Please design the centre of a drive wheel for an indoor towing vehicle. A rubber tread, 150 mm inside and 76 mm wide, is moulded onto it.

Measure along the axle from the outer end face of its 30 mm spacer, which the core butts against; outward is plus. The tread's middle is at -12 mm. The axle is 24.98 mm in diameter, ends at +27.5, and has an 8 × 7 key, 20 mm long, from +4 to +24, standing 3 mm proud. An end screw with a 33 mm washer must clamp the core to the spacer.

A fixed bearing housing, 66 mm in diameter, comes up to -2. Its flange screws, 94 mm across their heads, reach out to -56. The body's wall is at +52.

Each wheel carries 830 N and transmits 50 N m at most. We build 400 a year.

The tread's middle lies inboard of the spacer's face, over the bearing housing, so the core has to be a cup. I turn it from C45, with rim and bore in one chucking, so that the tread runs true to the axle.

It is 80 mm wide, 2 mm more than the tread on each side, and reaches from -52 to +28. Its open end stops 4 mm short of the housing's screw heads. The web is 28 mm thick. It covers the whole key and ends 0.5 mm beyond the axle, so the end washer presses on the core and not on the shaft.

The key's straight part is 12 mm long and bears 3 mm high. 50 N m on a 12.5 mm radius is 4,000 N, or 111 MPa, which C45 takes.

The cup's bore is 136 mm, which leaves a 7 mm rim under the rubber. Six 25 mm holes in the web save about 0.65 kg.

The model, in build123d:

```python
"""Wheel core."""

import math
from functools import cache
from build123d import *

CORE_D, CORE_W, CORE_BORE, CORE_WEB = 150, 80, 136, 28
CORE_HOLES, CORE_HOLE_D, CORE_PCD = 6, 25, 90
AXLE_D = 25
KEY_W = 8
UP = (0, 0, 1)
FROM_TOP = (Align.CENTER, Align.CENTER, Align.MAX)


def ring(pcd, count, start=0, centre=(0, 0)):
    turns = [math.radians(start + 360 * k / count) for k in range(count)]
    return [(centre[0] + pcd / 2 * math.cos(a), centre[1] + pcd / 2 * math.sin(a)) for a in turns]


def level(points, z):
    return [(x, y, z) for x, y in points]


def on(point, way, across=None):
    """A place whose z points along way."""
    return Location(Plane(point, x_dir=across or ((0, 1, 0) if abs(way[0]) > 0.99 else (1, 0, 0)), z_dir=way))


def bore(points, way, d, depth):
    """Holes that start at the points, on a face that looks along way."""
    with Locations(*[on(p, way) for p in points]):
        Cylinder(d / 2, depth, align=FROM_TOP, mode=Mode.SUBTRACT)


def block(x0, x1, y0, y1, z0, z1, mode=Mode.ADD):
    with Locations(((x0 + x1) / 2, (y0 + y1) / 2, (z0 + z1) / 2)):
        Box(abs(x1 - x0), abs(y1 - y0), abs(z1 - z0), mode=mode)


def turned(profile, mode=Mode.ADD):
    """Revolves (diameter, z) about the z axis."""
    with BuildSketch(Plane.XZ) as section:
        Polygon(*[(d / 2, z) for d, z in profile], align=None)
    revolve(section.sketch, axis=Axis.Z, mode=mode)


def keyed_bore(d, length, width, reach):
    turned([(0, 0), (d + 1, 0), (d, 0.5), (d, length - 0.5), (d + 1, length), (0, length)], Mode.SUBTRACT)
    block(0, reach, -width / 2, width / 2, 0, length, Mode.SUBTRACT)


HUB_KEYWAY = (KEY_W, 15.8)


def solid_profile(profile):
    return [(0, profile[0][1]), *profile, (0, profile[-1][1])]


CORE_OUTSIDE = [(CORE_D - 2, 0), (CORE_D, 1), (CORE_D, CORE_W - 1), (CORE_D - 2, CORE_W)]


@cache
def make_wheel_core():
    """z = 0 is the outer face; the cup lies over the bearing housing."""
    with BuildPart() as core:
        turned(solid_profile(CORE_OUTSIDE))
        bore([(0, 0, CORE_W)], UP, CORE_BORE, CORE_W - CORE_WEB)
        keyed_bore(AXLE_D, CORE_WEB, *HUB_KEYWAY)
        bore(level(ring(CORE_PCD, CORE_HOLES, 30), CORE_WEB), UP, CORE_HOLE_D, CORE_WEB)
    return core.part


result = make_wheel_core()
```
